- Closes the underside of a robot's cast base against dust and splashes (IP54), and holds the lower clamp of its cable harness.
- Datum: the robot's turning axis, X forward. The base's outline is a 425 mm radius round the axis, drawn out to two corners of 30 mm radius centred at X −681, Y ±320.
- The base stands on four feet, each a 48 mm wide oblong between two points at 375 mm radius, 37.5° and 52.5° round from each quarter line.
- The plate's seat is 13 mm above the feet's faces. Nothing may hang below those faces, as the arm is also set down on a floor.
- Twelve M6 threads lie round the rim, 7 mm inside it at the rear and front.
- The harness clamp stands at X −490, Y −35, and ten lines twist by ±180° above it. An M8 earth screw sits at X −620, Y 250; its head and washer stand 8.8 mm out below the plate.
- Quantity: 40 a year.

The 13 mm under the seat must hold both plate and screw heads. A 3 mm sheet and the earth screw's 8.8 mm use 11.8, so 1.2 mm stay free when the base stands on a flat floor.

S235 suits because the clamp's foot can be welded straight to it and the earth lead has a conducting path. Plastic sheet would give neither.

The sheet follows the base's outline. Four oblong cut-outs clear the feet by 2 mm all round, so the feet alone carry the robot. The rim has twelve holes of 6.6 mm, and the earth screw has one of 9 mm.

Laid dry, the sheet would let dust and splashes in: its screws stand up to 320 mm apart, and round each foot the base overlaps it by only 1 mm. So it is bedded in sealant along the rim and round the feet, and the earth screw's head gets a ring of sealant once it is tight.

The sheet is a flat laser-cut contour with no bend. The edges are broken by 0.3 mm, because a fitter handles the plate from below.

The part in CadQuery (millimetres):

```python
"""Floor plate."""

import math
import cadquery as cq

CLEAR = {3: 3.4, 4: 4.5, 5: 5.5, 6: 6.6, 8: 9, 10: 11, 12: 13.5, 16: 17.5, 20: 22, 24: 26}
EDGE_BREAK = 0.3  # on cut edges that a hand meets; it is drawn where a fitter dresses it


def swung(r, angle, x=0, y=0):
    """The point at radius r and an angle in degrees about (x, y)."""
    a = math.radians(angle)
    return (x + r * math.cos(a), y + r * math.sin(a))


BASE_R = 425
BOX_BACK = -711
BOX_HALF = 350
BOX_CORNER_R = 30
BASE_BOLT_CIRCLE = 750
BASE_BOLT_ANGLES = (37.5, 52.5)
FOOT_R = 24 + 2  # the foot and its clearance
FLOOR_T, FLOOR_RIM = 3, 7  # the plate that closes the base; it and its screws lie above the feet's faces
FLOOR_SCREWS = [
    *((BOX_BACK + FLOOR_RIM, y) for y in (-250, 0, 250)),
    *((x, side * y) for x, y in ((-560, 357), (-280, 389)) for side in (-1, 1)),
    *(swung(BASE_R - FLOOR_RIM, 45 * k) for k in range(-2, 3)),
]
EARTH_FLOOR = (-620, 250)

# The straight sides touch the round base and the box corners at the same angle
corner_x, corner_y = BOX_BACK + BOX_CORNER_R, BOX_HALF - BOX_CORNER_R
tangent = math.degrees(
    math.atan2(corner_y, corner_x)
    - math.acos((BASE_R - BOX_CORNER_R) / math.hypot(corner_x, corner_y))
)
base_x, base_y = swung(BASE_R, tangent)
side_x, side_y = swung(BOX_CORNER_R, tangent, corner_x, corner_y)
mid_x, mid_y = swung(BOX_CORNER_R, (tangent + 180) / 2, corner_x, corner_y)

# Each foot spans a pair of bolts
half_span = math.radians(BASE_BOLT_ANGLES[1] - BASE_BOLT_ANGLES[0]) / 2
foot_pitch = BASE_BOLT_CIRCLE * math.sin(half_span)
foot_at = BASE_BOLT_CIRCLE / 2 * math.cos(half_span)

result = (
    cq.Workplane("XY")
    .moveTo(base_x, base_y)
    .lineTo(side_x, side_y)
    .threePointArc((mid_x, mid_y), (BOX_BACK, corner_y))
    .lineTo(BOX_BACK, -corner_y)
    .threePointArc((mid_x, -mid_y), (side_x, -side_y))
    .lineTo(base_x, -base_y)
    .threePointArc((BASE_R, 0), (base_x, base_y))
    .close()
    .extrude(FLOOR_T)
    .polarArray(foot_at, sum(BASE_BOLT_ANGLES) / 2, 360, 4)
    .slot2D(foot_pitch + 2 * FOOT_R, 2 * FOOT_R, 90)
    .cutBlind(FLOOR_T)
    .pushPoints(FLOOR_SCREWS)
    .circle(CLEAR[6] / 2)
    .cutBlind(FLOOR_T)
    .pushPoints([EARTH_FLOOR])
    .circle(CLEAR[8] / 2)
    .cutBlind(FLOOR_T)
    .faces("|Z")
    .edges()
    .chamfer(EDGE_BREAK)
)
```
